A servo motor's shaft is too short to reach its belt pulley. We need a stub that lengthens it, ten a year.

All distances are from the motor's flange face. The shaft is 24 mm in diameter and 30 long, with a key 8 wide that asks a keyway 3.3 deep in the hub. A ball bearing 30 × 55 × 13 sits from 68 to 81, held outside by the motor's mount, which surrounds the stub from the flange to there. The pulley runs from 82 to 108: bore 20, key 6 × 6 × 16, with its own set screw. The stub passes through the 55 mm bearing bore and must stay 4 mm clear of the flange face.

It carries 8 N m, 24 at peak, at up to 3,400 rpm. The belt pulls on the pulley with about 1.2 kN. The stub has to come off the motor again.

Bore and seats must run true to each other at 3,400 rpm, so this is a turned piece, in C45.

It steps down toward the pulley: 38 mm over the motor's shaft, 30 for the bearing, 20 for the pulley. Bearing and pulley thus go on from the free end, and the 38 shoulder stops the bearing.

The 24 mm bore is 27 deep and leaves a 7 mm wall, 3.7 under the keyway. The keyway stops 23 mm in, with no run-out for a slotting tool, so it is spark-eroded. Opposite that keyway an M5 set screw bears on the shaft. The mount covers it; once pulley and mount are drawn off, the screw can be loosened and the stub slides off. The rest is solid.

The bearing's middle is only about 20 mm from the pulley's, which keeps most of the belt's pull off the motor's own bearing. At the 20 mm shoulder, 1,200 N × 13 mm on 785 mm³ gives 20 MPa. The stub begins 5 mm from the flange.

The model, in CadQuery:

```python
"""A4 motor stub. The motor's flange face lies at z = -290, and the pulley's end points to +z."""

import cadquery as cq

SET_SCREW = (5, 6)
LEAD = 0.8  # lead-in chamfer of seats and spigots

KEY_WIDE, KEY_HIGH, KEY_LONG, KEY_SUNK = 6, 6, 16, 3.5  # DIN 6885 A, by the shaft's diameter

MOTOR_SHAFT = (24, 30)
SMALL_KEYWAY = (8 + 0.1, 3.3)  # in the hubs that the motors drive: DIN 6885, sliding fit D10
ARM_REAR = -265
MOTOR_PLATE_T = 25
NECK_BEARING = (30, 55, 13)
PULLEY_D, PULLEY_W = 20, 26

MOTOR_FACE = ARM_REAR - MOTOR_PLATE_T
A4_BELT_Z = -208
STUB_D, STUB_FROM, STUB_BORE_TO = 38, MOTOR_FACE + 5, MOTOR_FACE + MOTOR_SHAFT[1] + 2
STUB_BORE_D = MOTOR_SHAFT[0]
STUB_THREAD_Z, STUB_KEYWAY_TO = MOTOR_FACE + 17, STUB_BORE_TO - 4

belt_z = A4_BELT_Z
journal, _, wide = NECK_BEARING
shoulder_z = belt_z - wide - 1

# stepped shaft
shaft = (
    cq.Workplane("XY", origin=(0, 0, STUB_FROM))
    .circle(STUB_D / 2)
    .extrude(shoulder_z - STUB_FROM)
    .faces(">Z")
    .workplane()
    .circle(journal / 2)
    .extrude(belt_z - shoulder_z)
    .faces(">Z")
    .workplane()
    .circle(PULLEY_D / 2)
    .extrude(PULLEY_W)
)

# motor socket, and the chamfers of both ends
bore = cq.Workplane("XY", origin=(0, 0, STUB_FROM)).circle(STUB_BORE_D / 2).extrude(STUB_BORE_TO - STUB_FROM)
shaft = shaft.cut(bore).faces("<Z or >Z").edges().chamfer(LEAD)

# the pulley's keyway, on the +x side
pulley_keyway = (
    cq.Workplane("YZ", origin=(PULLEY_D / 2 - KEY_SUNK, 0, belt_z + PULLEY_W / 2))
    .slot2D(KEY_LONG, KEY_WIDE, 90)
    .extrude(KEY_HIGH)
)

# the motor's keyway: its width, and its depth from the bore
key_wide, key_deep = SMALL_KEYWAY
motor_keyway = cq.Workplane("XY", origin=(0, 0, STUB_FROM)).box(
    STUB_BORE_D / 2 + key_deep, key_wide, STUB_KEYWAY_TO - STUB_FROM, centered=(False, True, False)
)

# set screw thread through the hub, opposite its keyway
thread = (
    cq.Workplane("YZ", origin=(-STUB_D / 2, 0, STUB_THREAD_Z))
    .circle(SET_SCREW[0] / 2)
    .extrude((STUB_D - STUB_BORE_D) / 2 + 0.5)
)

result = shaft.cut(pulley_keyway).cut(thread).cut(motor_keyway)
```
